This piece carries the horizontal axis of a cup carrier. Two steel posts support it, 460 mm apart; take the left post's line and the rail's centreline as the datum. Each post has M6 threads at heights -24 and 66, reached over 68 mm sleeves.

The rail is 15 mm wide and 600 long, starts at x = -70 and has holes every 40 mm from -50. A belt runs 42 mm above it, between a NEMA 23 motor at x = 555 (pilot 38.1, holes on 47.14) and an idler on an M5 screw at x = -95, which must move to set the tension. Rubber buffers on M4 studs stop the carriage, at x = -69.4 and 529.4, height -14. A belt guard takes M4 screws at x = -60, 230 and 510, height 66, and an M8 x 1 home sensor sits at x = -40, height -24. Someone may lean on the cup with 150 N, 218 mm in front of the mounting face, anywhere from x = -35 to 495. The room is damp and 300 are needed a year.

Everything on this axis mounts on a front or back face, so the beam is a flat plate: 720 x 110 x 10 mm of 6061-T6, milled and anodised against the damp. One set-up places rail, motor and idler slot relative to each other. The slot leaves the idler's M5 screw 1.1 mm of play up and down, so the idler is set 42 mm above the rail's centreline before it is tightened; that keeps the belt parallel to the rail.

Leaning on the cup twists it: 150 x 218 = 33 N m. Midway between the posts each half takes 16 N m over 230 mm. In a section of 110 x 10 that is about 5 MPa and a quarter of a degree, so the cup drops some 1 mm. Just outside a post one section takes all 33 N m, about 9 MPa. Thickness therefore serves stiffness and thread length, not strength.

All fifteen of the rail's holes get M3 threads. The 33 N m tips the rail on its lower edge, 7.5 mm from the screws, and pulls on them with 4.4 kN. With only eight screws and the cup at x = -35, between screws at -50 and 30, the first would take 65/80 of it, about 3.5 kN, and a stainless M3 screw yields at about 2.3 kN. With all fifteen the second screw is at -10, and the first takes 25/40, about 2.7 kN. That is still too much for stainless, so the rail gets class 12.9 screws, zinc-flake coated against the damp; each of these stands 5.4 kN, more than the whole pull. The motor's pilot hole has 0.3 mm of play. The idler's screw sits in a slot 7.2 mm wide that gives 5 mm of movement each way. Further holes take end buffers, a belt guard and a home sensor.

The part in CadQuery (millimetres):

```python
"""X beam. The left post's line is at x = 180 and the rail's centreline at z = 0; y runs back from the front face, which carries the rail."""

import cadquery as cq


def grid(us, vs):
    return [(u, v) for u in us for v in vs]


def both(size, about=0):
    return (about - size, about + size)


X_RANGE = (145, 675)
BEAM_T = 10
BEAM_X = (55, 775)
BEAM_Z = (-35, 75)
BEAM_SCREWS = grid((180, 640), (-24, 66))
X_RAIL, X_RAIL_START = dict(wide=15, high=10, length=600, pitch=40, count=15, sunk=4.5), 110  # MGN15
X_BLOCK = dict(wide=32, high=16, length=58.8, holes=25, under=4, deep=4)  # MGN15H
X_RAIL_SCREWS = [(X_RAIL_START + X_RAIL["pitch"] * (k + 0.5), 0) for k in range(X_RAIL["count"])]  # every hole, for class 12.9 screws, zinc-flake coated
NEMA23 = dict(side=56.4, length=56, holes=47.14, thread=4, deep=7, pilot=38.1, shaft=8, out=24)
BELT_Z = 42
IDLER_X = 85
X_MOTOR_X = 735
X_MOTOR_SCREWS = grid(both(NEMA23["holes"] / 2, X_MOTOR_X), both(NEMA23["holes"] / 2, BELT_Z))
BUFFER_D = 10
X_HOME = (140, -24)
GUARD_SCREWS = grid((120, 410, 690), [BEAM_SCREWS[1][1]])
X_BUFFERS = [(X_RANGE[0] - (X_BLOCK["length"] + BUFFER_D) / 2, -14), (X_RANGE[1] + (X_BLOCK["length"] + BUFFER_D) / 2, -14)]
CLEAR = {3: 3.4, 4: 4.5, 5: 5.5, 6: 6.6, 8: 9, 10: 11}

beam = (
    cq.Workplane("XZ")
    .moveTo(sum(BEAM_X) / 2, sum(BEAM_Z) / 2)
    .rect(BEAM_X[1] - BEAM_X[0], BEAM_Z[1] - BEAM_Z[0])
    .extrude(-BEAM_T)
    .edges("|Y")
    .fillet(5)
    .pushPoints([(IDLER_X, BELT_Z)])
    .slot2D(8 + 7.2, 7.2)
    .cutBlind(-BEAM_T)  # the idler slides to tension the belt
    .pushPoints([(X_MOTOR_X, BELT_Z)])
    .hole(NEMA23["pilot"] + 0.3)
    .pushPoints(X_MOTOR_SCREWS)
    .hole(CLEAR[4])
    .pushPoints(BEAM_SCREWS)
    .hole(CLEAR[6])
    .pushPoints(X_RAIL_SCREWS)
    .hole(3)
    .pushPoints(X_BUFFERS + GUARD_SCREWS)
    .hole(4)
    .pushPoints([X_HOME])
    .hole(8)
)

result = beam
```
